Each arm of a drone is a carbon tube that must come out of the hub by hand key, with the hub left screwed together. This part holds the tube's inner end. Datum: a point on the tube's axis; +x outward, z up.

- Hub plates, 2 mm thick, lie against z ±15. Each has 3.4 mm holes at (±13.5, ±15.5).
- The top plate has a 24 mm hole at the datum. The bottom plate has a slot 28.2 × 6.2, centred at x 2, and 6 mm holes at (±5.5, 15.5).
- Tube: 24.95 outside, 23 inside, ending at x −16, with a 2 mm hole in its top at x 0. Motor leads leave through its end.
- A lock screw enters that hole from above: 5 mm of M3 thread, then a 3 mm plain point.
- Rotor lift is 24.5 N at x 277.5, or 6.8 N m.
- Outdoors; 1,800 a year.

The 6.8 N m must reach both hub plates, so the clamp is a solid block that fills the 30 mm between them. Over that height the moment becomes a push and pull of about 230 N in the plates. Each plate gets four threads of its own.

I saw it from 6061-T6 flat bar, mill it in three set-ups and slit it last, so the bore can be gauged while still round. The 0.6 mm slit runs along one side. Two bolts pass the lower jaw and draw on threads in the upper; a turn back frees the tube.

A length of 36 mm grips 34 mm of tube, less a 1 mm lead-in. At the inner end a 22 mm lip stops the tube and covers its cut edge from the leads.

Above the tube the block is only 2.5 mm thick, too little for the lock screw, so a small boss lengthens its thread to 5.5 mm. The key below sits 2 mm off centre and fits one way only; a round spigot centres the top plate.

CAD program (FreeCAD, mm):

```python
"""Root clamp. Spaces the hub plates, which are screwed to it from either side; the arm leaves toward +x."""

import FreeCAD as App
import Part
from FreeCAD import Vector

GAP = 30  # between the hub plates
M3, M3_PITCH, M3_CLEAR = 3, 0.5, 3.4
THREAD_DEPTH, PILOT_DEPTH = 7.5, 9.5  # blind M3 holes
BOLT_L = 25  # pinches a clamp, at 0.6 N m in the hub and 0.4 at the motor, both over its thread lock's running torque
TUBE_D = 25  # seats are bored H8
CLAMP_W = 38
CLAMP_BOLT_PITCH = 31  # across the tube
CLAMP_SPLIT = 0.6  # half closes as the clamp grips, and shuts before a bolt can crush the tube
ROOT_SCREW_PITCH = 27  # along the tube
ROOT_L, ROOT_LEAD_IN, ROOT_BOLT_PITCH = 36, 1, 11
SPIGOT_D = 23.6
SPIGOT_H, SPIGOT_CHAMFER = 1, 0.3
LOCK_BOSS_D = 6  # lengthens the lock screw's thread, under its head
KEY_L = 28
KEY_W = 6
KEY_X = 2
LIP_L, LIP_D = 1.8, 22  # stops the tube and covers its cut edge
MOTOR_CLAMP_H = 36  # height of the clamps at the arm's motor end, whose lock screws sit as high over the tube as this one's
ROOT_SCREW_HOLES = [(a * ROOT_SCREW_PITCH / 2, b * CLAMP_BOLT_PITCH / 2) for a, b in ((-1, -1), (1, -1), (1, 1), (-1, 1))]
ROOT_BOLT_HOLES = [(a * ROOT_BOLT_PITCH / 2, CLAMP_BOLT_PITCH / 2) for a in (-1, 1)]
ROOT_BOLT_DEPTH = BOLT_L + 3 * M3_PITCH  # to the end of its thread, from the clamp's underside
LOCK_SEAT = MOTOR_CLAMP_H / 2  # tube axis to the head of every lock screw

UP, DOWN = Vector(0, 0, 1), Vector(0, 0, -1)


def polygon(points):
    """A face with these corners."""
    return Part.Face(Part.makePolygon(points + points[:1]))


def clamp_section(height):
    """A clamp of this height before it is bored, slit toward +y; the tube's axis is the x axis."""
    w, h, s = CLAMP_W / 2, height / 2, CLAMP_SPLIT / 2
    return polygon([Vector(0, y, z) for y, z in (
        (-w, -h), (w, -h), (w, -s), (0, -s), (0, s), (w, s), (w, h), (-w, h))])


def on_top(height, places):
    """Where holes go down into a clamp of this height."""
    return [Vector(x, y, height / 2) for x, y in places]


def on_underside(height, places):
    """Where holes go up into it."""
    return [Vector(x, y, -height / 2) for x, y in places]


end, top, seat = ROOT_L / 2, GAP / 2, TUBE_D / 2
clamp = clamp_section(GAP).translated(Vector(-end, 0, 0)).extrude(Vector(ROOT_L, 0, 0))

# Spigot for the top plate, and key for the bottom plate
spigot = Part.makeCylinder(SPIGOT_D / 2, SPIGOT_H, Vector(0, 0, top))
r = KEY_W / 2
left, right = KEY_X - KEY_L / 2 + r, KEY_X + KEY_L / 2 - r
key_outline = Part.Wire([
    Part.LineSegment(Vector(left, -r, -top), Vector(right, -r, -top)).toShape(),
    Part.Arc(Vector(right, -r, -top), Vector(right + r, 0, -top), Vector(right, r, -top)).toShape(),
    Part.LineSegment(Vector(right, r, -top), Vector(left, r, -top)).toShape(),
    Part.Arc(Vector(left, r, -top), Vector(left - r, 0, -top), Vector(left, -r, -top)).toShape(),
])
key = Part.Face(key_outline).extrude(Vector(0, 0, -SPIGOT_H))
clamp = clamp.multiFuse([spigot, key]).removeSplitter()
rims = [e for e in clamp.Edges if abs(e.CenterOfMass.z) > top + SPIGOT_H - 0.01]
clamp = clamp.makeChamfer(SPIGOT_CHAMFER, rims)
clamp = clamp.fuse(Part.makeCylinder(LOCK_BOSS_D / 2, LOCK_SEAT - top, Vector(0, 0, top))).removeSplitter()

# Tube seat with its lip and lead-in
bore = polygon([Vector(x, y, 0) for x, y in (
    (-end, 0), (end, 0), (end, seat + ROOT_LEAD_IN), (end - ROOT_LEAD_IN, seat),
    (LIP_L - end, seat), (LIP_L - end, LIP_D / 2), (-end, LIP_D / 2))])
clamp = clamp.cut(bore.revolve(Vector(0, 0, 0), Vector(1, 0, 0), 360))

# Threads for the lock screw and for both plates' screws
holes = [Part.makeCylinder(M3 / 2, LOCK_SEAT, Vector(0, 0, LOCK_SEAT), DOWN)]
for places, direction in ((on_top(GAP, ROOT_SCREW_HOLES), DOWN), (on_underside(GAP, ROOT_SCREW_HOLES), UP)):
    for place in places:
        holes.append(Part.makeCylinder(M3 / 2, THREAD_DEPTH, place, direction))
        holes.append(Part.makeCylinder((M3 - M3_PITCH) / 2, PILOT_DEPTH, place, direction))

# The bolts pass the lower jaw and draw on the upper
for place in on_underside(GAP, ROOT_BOLT_HOLES):
    holes.append(Part.makeCylinder(M3_CLEAR / 2, top, place, UP))
    holes.append(Part.makeCylinder(M3 / 2, ROOT_BOLT_DEPTH, place, UP))
    holes.append(Part.makeCylinder((M3 - M3_PITCH) / 2, GAP, place, UP))

for hole in holes:
    clamp = clamp.cut(hole)

result = clamp.removeSplitter()
Part.show(result)
```
